A 0.6 kg toy robot rolls on two of these, each loaded with 3 N and driven with up to 80 mN m by a knurled steel axle 3.0 mm thick. Measured outward from the robot's middle, the axle ends at 54.0 mm, a 6 mm sleeve on it ends at 41.0 mm and can serve as a stop, and the body's bearing boss reaches 39.4 mm; a soft tyre, 56 mm outside, sits between 41.5 and 52.6 mm on a seat of 51.6 mm, is moulded with a 50.5 mm bore, and has a step about 0.9 mm deep inside its inner edge so that it can be kept from creeping off. Children pull and twist the wheels and see their outer faces, and the factory needs 200,000 a year.

ABS is tough enough for knocks and gives a clean visible face straight from the mould. The hub is pressed on until it meets the sleeve at 41.0 mm, which sets the wheel's place without a gauge. Its bore is 2.95 mm over the last 7 mm, where the knurl bites and carries the torque; before that it is slightly wider and guides the axle.

The tyre goes on from the inner side. It passes a barb 0.6 mm high, which then drops into its step, and stops at a flange 0.9 mm high on the outer side. Barb and flange undercut the rim, so two slides in the mould form the tyre's seat.

The domed face is 2.4 mm thick. Six spokes are sunk into it by up to 1.1 mm for looks. Behind the face, six ribs about 1 mm thick run from hub to rim, midway between the spokes, and stiffen the sectors there. Inside corners behind the face are rounded to 0.5 mm.

The model, in build123d:

```python
"""Wheel."""

from math import radians, tan
from build123d import *

FINE_DRAFT = 0.6
ROOT_R = 0.5
RIM_R = 25.8
TREAD_X = (41.5, 52.6)
HUB_X = 57.0
HUB_D = 11.4
HUB_DISH = 6.0
SPOKES = 6
SPOKE = [(5.5, 1.3), (19, 3.7), (24.4, 2.0)]
SPOKE_DEPTH = 1.1
SPOKE_STEP = (10.5, 0.5)  # within this radius the spokes are so much shallower
BEAD_H, BEAD_X = 0.6, 43.2  # the barb round the rim that keeps the tyre against the flange
DOG_END = 41.0
AXLE_GRIP, GRIP_L = 0.05, 7.0  # the hubs' bores are so much smaller than the knurl, over that length
AXLE_D = 3.0
AXLE_X = (1.0, 54.0)


def lean(length, draft=FINE_DRAFT):
    """How far a drafted face moves over that length."""
    return abs(length) * tan(radians(draft))


def cone(start, end, d0, d1=None):
    """A round body from one point to another; a cylinder if it has one diameter."""
    way = Vector(end) - Vector(start)
    plane = Plane(start, z_dir=way)
    return Solid.make_cylinder(d0 / 2, way.length, plane) if d1 in (None, d0) else Solid.make_cone(d0 / 2, d1 / 2, way.length, plane)


def spot(axis, u, v, w):
    """The point at w along an axis; u and v are the other two coordinates, in the order x, y, z."""
    return Vector({"x": (w, u, v), "y": (u, w, v), "z": (u, v, w)}[axis])


def post(axis, at, w0, w1, d, draft=FINE_DRAFT):
    """A drafted boss or hole along an axis: d across at w0, and wider toward w1 (narrower with a negative draft)."""
    return cone(spot(axis, *at, w0), spot(axis, *at, w1), d, d + 2 * lean(w1 - w0, draft))


def outline(points):
    return Wire.make_polygon([Vector(p) for p in points])


def grown(points, by):
    """A polygon with each side moved outward."""
    turn = 1 if sum(a[0] * b[1] - a[1] * b[0] for a, b in zip(points, [*points[1:], points[0]])) > 0 else -1
    out = []
    for before, p, after in zip([points[-1], *points], points, [*points[1:], points[0]]):
        m, n = (Vector(b[1] - a[1], a[0] - b[0]).normalized() * turn for a, b in ((before, p), (p, after)))
        move = (m + n) * (by / (1 + m.dot(n)))
        out.append((p[0] + move.X, p[1] + move.Y))
    return out


def flat(axis, points, w, r=0.0):
    """A polygon across an axis, its corners rounded."""
    face = Face(outline([spot(axis, u, v, w) for u, v in points]))
    return face.fillet_2d(r, face.vertices()) if r else face


def prism(axis, points, w0, w1, draft=FINE_DRAFT, r=0.0):
    """A drafted rib or pocket along an axis: the polygon at w0, wider toward w1 (narrower with a negative draft)."""
    if not draft:
        return Solid.extrude(flat(axis, points, w0, r), spot(axis, 0, 0, w1 - w0))
    return Solid.make_loft([flat(axis, points, w0, r).outer_wire(), flat(axis, grown(points, lean(w1 - w0, draft)), w1, r).outer_wire()], True)


def span(u0, u1, v0, v1):
    return [(u0, v0), (u1, v0), (u1, v1), (u0, v1)]


def turned(axis, profile, at=(0, 0)):
    """A solid of revolution from (radius, height) points; a third number rounds that corner."""
    corners = [(spot(axis, at[0], at[1] + r, w), rounding) for r, w, *rounding in profile]
    section = Face(outline([p for p, _ in corners]))
    for p, rounding in corners:
        if rounding:
            section = section.fillet_2d(rounding[0], section.vertices().sort_by_distance(p)[:1])
    return Solid.revolve(section, 360, Axis(spot(axis, *at, 0), spot(axis, 0, 0, 1)))


def common(a, b):
    return Compound(a.intersect(b).solids())


def less(a, *others):
    return Compound(a.cut(*others).solids())


def inside_corners(part, where=lambda p: True):
    """The edges at which two faces meet in a sharp inside corner; where picks them by their middles."""
    normals, found = {}, []
    for face in part.faces():
        for edge in (e for e in face.edges() if where(e @ 0.5)):
            normal = face.normal_at(edge @ 0.5)
            if edge in normals and normal.get_angle(normals[edge]) > 30 and normals[edge].cross(normal).dot(edge % 0.5) > 0:
                found.append(edge)
            normals[edge] = normal
    return found


def dish(drop):
    """The wheel's domed face, lowered by drop."""
    edge, crown = TREAD_X[1] + 0.3 - drop, HUB_X - 0.4 - drop
    with BuildPart() as dome:
        with BuildSketch(Plane.XZ):
            with BuildLine():
                ThreePointArc((0, crown), (RIM_R / 2, crown - 0.3 * (crown - edge)), (RIM_R - 0.6, edge))
                Polyline((RIM_R - 0.6, edge), (RIM_R - 0.6, 40), (0, 40), (0, crown))
            make_face()
        revolve(axis=Axis.Z)
    return dome.part


(inner, outer), bore = TREAD_X, (AXLE_D - AXLE_GRIP) / 2
with BuildPart() as wheel:
    add(less(dish(0), dish(2.4)))
    add(turned("z", [(RIM_R, BEAD_X + 0.1), (RIM_R + BEAD_H, BEAD_X), (RIM_R + BEAD_H - 0.05, BEAD_X - 0.6), (RIM_R - 0.4, inner), (RIM_R - 1.6, inner), (RIM_R - 1.8, outer - 0.6), (RIM_R - 0.9, outer + 0.2), (RIM_R - 0.5, outer + 0.9), (RIM_R + 0.5, outer + 0.9), (RIM_R + 0.85, outer + 0.6), (RIM_R + 0.9, outer + 0.05), (RIM_R, outer)]))
    spoke = less(prism("z", [*SPOKE, *((r, -w) for r, w in SPOKE[::-1])], outer - 1.5, HUB_X + 1, 5), dish(SPOKE_DEPTH))
    add([spoke.rotate(Axis.Z, 360 * k / SPOKES) for k in range(SPOKES)], mode=Mode.SUBTRACT)
    add(less(common(dish(SPOKE_DEPTH - SPOKE_STEP[1]), post("z", (0, 0), HUB_X, outer, 2 * SPOKE_STEP[0], 5)), dish(SPOKE_DEPTH + 0.6)))
    add(turned("z", [(0, DOG_END), (3.2, DOG_END), (3.4, HUB_X - 2), (HUB_D / 2 + 0.3, HUB_X - 2), (HUB_D / 2 - 0.1, HUB_X, 0.5), (0, HUB_X)]))  # it is pressed on until it meets the axle's sleeve, at DOG_END
    rib = common(prism("z", span(2.5, RIM_R - 1, -0.5, 0.5), inner + 2, HUB_X), dish(1.7))
    add([rib.rotate(Axis.Z, 360 * (k + 0.5) / SPOKES) for k in range(SPOKES)])
    fillet(inside_corners(wheel.part, dish(2).solid().is_inside), ROOT_R)  # behind the face
    add(post("z", (0, 0), HUB_X - 1.4, HUB_X + 0.1, HUB_DISH - 0.8, 15), mode=Mode.SUBTRACT)
    add(turned("z", [(0, DOG_END), (AXLE_D / 2 + 0.4, DOG_END), (bore + 0.07, DOG_END + 0.7), (bore, AXLE_X[1] - GRIP_L), (bore, AXLE_X[1] + 0.3), (0, AXLE_X[1] + 0.3)]), mode=Mode.SUBTRACT)

result = wheel.part
```
